- Carries a motor pod out from a multirotor's body, and hides its leads.
- Datum: the arm's inner end, x outward, in mm.
- Slides into a socket 60.4 square inside, whose mouth is at x = 87. A clamp there presses it upward.
- An M4 bolt crosses it vertically at x = 42, 18 off centre. Inside the arm it runs through a bonded aluminium spacer sleeve, 7 in diameter and 57 long, which keeps the bolt from squeezing the walls in.
- A 57 square pod core is bonded inside the outer end and reaches in to x = 409. The pod's axis is at x = 525, and the pod needs all room beyond x = 473.
- Five leads and a 57 square end cap go inside.
- Load: 115 N upward at the pod's axis; pod mass 1.7 kg.
- Rotors hover at 42.5 Hz. On a rigid socket the arm must ring above 60 Hz.
- Outdoors; 200 a year.

Stiffness decides this part, not strength. Between the socket and the core, a 60 mm square tube with a 1.35 mm wall fits with 0.2 mm a side outside and 0.15 mm for glue inside. With the corners taken as sharp, its I is 181,700 mm⁴.

Over the 438 mm from mouth to pod, aluminium gives 3EI/L³ = 448 N/mm, or about 82 Hz with 1.7 kg. A phenolic tube of the same section, at about 8 GPa, would ring near 28 Hz, and the rotors would cross that on every start. Stress at full thrust is 115 × 438 × 30 / 181,700 = 8 MPa, so 6063-T6, which extrudes well in thin walls, is strong enough.

The tube is sawn to 471 mm. That stops it short of the pod's room and leaves 62 mm of bond on the core, about one tube width. The only machining is a 4.5 mm hole through both walls for the bolt. Turned over, the same arm suits the other side of the aircraft.

CAD program (CadQuery, mm):

```python
"""Rear arm."""

import cadquery as cq

CLEAR = {3: 3.4, 4: 4.5, 6: 6.6}
SOCKET_L = 150
REAR = (850, 412, SOCKET_L)
ARM, ARM_WALL, ARM_R = 60, 1.35, 3  # 0.2 a side in the socket, 0.15 of glue round the core
ARM_END, ARM_SEAT = 54, 63  # the tube stops so far short of the pod's axis, and of its socket's inner end
ARM_BOLT = (45, 18)


def drill(body, places, d, depth):
    """Holes that go in along -z of each place."""
    return body.cut(cq.Workplane("XY").pushPoints(places).circle(d / 2).extrude(-depth))


def rounded_bar(size, radius, start, end):
    return (
        cq.Workplane("YZ")
        .workplane(offset=start)
        .rect(size, size)
        .extrude(end - start)
        .edges("|X")
        .fillet(radius)
    )


def box_tube(size, wall, radius, start, end):
    bore = rounded_bar(size - 2 * wall, radius - wall, start, end)
    return rounded_bar(size, radius, start, end).cut(bore)


def arm_length(arm):
    pod, mouth, length = arm
    return pod - ARM_END - (mouth - length + ARM_SEAT)


def arm_hole(arm):
    return (arm[2] - ARM_SEAT - ARM_BOLT[0], ARM_BOLT[1], ARM / 2)


arm = REAR

tube = box_tube(ARM, ARM_WALL, ARM_R, 0, arm_length(arm))
tube = drill(tube, [arm_hole(arm)], CLEAR[4], ARM)

result = tube
```
